At the top of a handheld boom pole, a steel stud carries the microphone's mount. This piece joins the stud to the pole's thinnest tube.

All distances are backwards from the stud's seat, the flat on which mounts tighten.

- Stud: a 12 mm round shank from 0 to 5 mm, then a hexagon 13 mm across flats from 5 to 8.5 mm. It must not turn or pull out.
- Tube: 22 mm outside, its end at 10 mm, on the same axis.
- Mounts must bear on the stud's seat and never on this piece.
- When the pole closes, this piece lands on a flat ring, 22.8 to 29.5 mm across, round the tube.
- Loads: 16 N of microphone 80 mm ahead of the seat, pole level; 200 N along the pole; 2 N m of hand torque on the stud.
- Outdoors, with knocks at the tip. 30,000 needed each year.

Moulding the cap round the stud locks the hexagon against both torque and pull. PA6-GF30 is stiff and takes knocks.

The boss round the stud is 18 mm across, which leaves 1.5 mm of plastic outside the hexagon's corners. It ends 0.5 mm behind the seat, so mounts tighten on steel. Another 1.5 mm of plastic lies between the hexagon and the tube's end.

The socket covers 30.5 mm of tube. That is about 2,100 mm² of epoxy, and 200 N makes under 0.1 MPa. Its bore is 22.2 mm at the bottom and opens to 22.8 mm at the mouth, because the core needs 0.6 degrees of draft. The outside tapers the same way, from 26.5 mm at the rear, so the wall stays 1.8 mm all along and cools evenly.

The rear end is left square. It gives a flat rim from 22.8 to 26.5 mm, which lands fully on the ring when the pole closes. The front edges are rounded for the hand.

CAD program (CadQuery, mm):

```python
"""Tip cap. z = 0 is its rear rim and z runs forwards, so the stud's seat is at z = 40.5."""

from math import cos, radians, tan
import cadquery as cq

DRAFT_ANGLE = 0.6  # on the cap's bore and outside
DRAFT = tan(radians(DRAFT_ANGLE))
GLUE = 0.1
ROOT_R = 0.6  # inside corners of mouldings
BASE_D = 30
STEP = 4
TOP_D = BASE_D - 2 * STEP
BASE_L = 850
MIDDLE_OUT, TOP_OUT = 60, 50  # bare tube ahead of each lock
SOCKET = 18
COLLAR_FRONT = 23
CAP_D, CAP_L, BOSS_D, BOSS_L = 26.5, 33, 18, 7
CAP_DEPTH = 30.5
STUD_D = 9.525
STUD_OUT = 10
UNDERCUT_D, UNDERCUT_L = 7.5, 2  # lets a mount run down to the seat
SEAT_D, SEAT_L, SEAT_PROUD, HEAD_AF, HEAD_L = 12, 5, 0.5, 13, 3.5
PLUG_FLANGE = 3
LARGE_LOCK = PLUG_FLANGE + BASE_L
SMALL_LOCK = LARGE_LOCK + COLLAR_FRONT + MIDDLE_OUT + SOCKET
CAP_AT = SMALL_LOCK + COLLAR_FRONT + TOP_OUT
TIP = CAP_AT + CAP_L + BOSS_L + SEAT_PROUD


def make_tip_stud():
    """z = 0 is the plain seat, on which the cap's mould shuts and a mount tightens; the hexagon takes the torque"""
    head = (
        cq.Workplane("XY", origin=(0, 0, -SEAT_L))
        .polygon(6, HEAD_AF / cos(radians(30)))
        .extrude(-HEAD_L)
    )
    seat = cq.Workplane("XY", origin=(0, 0, -SEAT_L)).circle(SEAT_D / 2).extrude(SEAT_L)
    undercut = cq.Workplane("XY").circle(UNDERCUT_D / 2).extrude(UNDERCUT_L)
    stud = (
        cq.Workplane("XY", origin=(0, 0, UNDERCUT_L))
        .circle(STUD_D / 2)
        .extrude(STUD_OUT - UNDERCUT_L)
        .edges(">Z")
        .chamfer(1)
    )
    return head.union(seat).union(undercut).union(stud)


bore = TOP_D / 2 + GLUE
cavity = (
    cq.Workplane("XZ")
    .polyline([(0, 0), (bore + CAP_DEPTH * DRAFT, 0), (bore, CAP_DEPTH), (0, CAP_DEPTH)])
    .close()
    .revolve(360, (0, 0), (0, 1))
)

part = (
    cq.Workplane("XZ")
    .polyline([
        (0, 0),
        (CAP_D / 2, 0),
        (CAP_D / 2 - CAP_L * DRAFT, CAP_L),
        (BOSS_D / 2, CAP_L),
        (BOSS_D / 2 - BOSS_L * DRAFT, CAP_L + BOSS_L),
        (0, CAP_L + BOSS_L),
    ])
    .close()
    .revolve(360, (0, 0), (0, 1))
)
part = part.edges("%CIRCLE").edges(cq.selectors.RadiusNthSelector(1)).fillet(ROOT_R)  # foot of the boss
part = part.edges("%CIRCLE").edges(cq.selectors.RadiusNthSelector(-2)).fillet(1.5)  # shoulder of the cap
part = part.edges(">Z").fillet(2)

result = part.cut(cavity).cut(make_tip_stud().translate((0, 0, TIP - CAP_AT)))
```
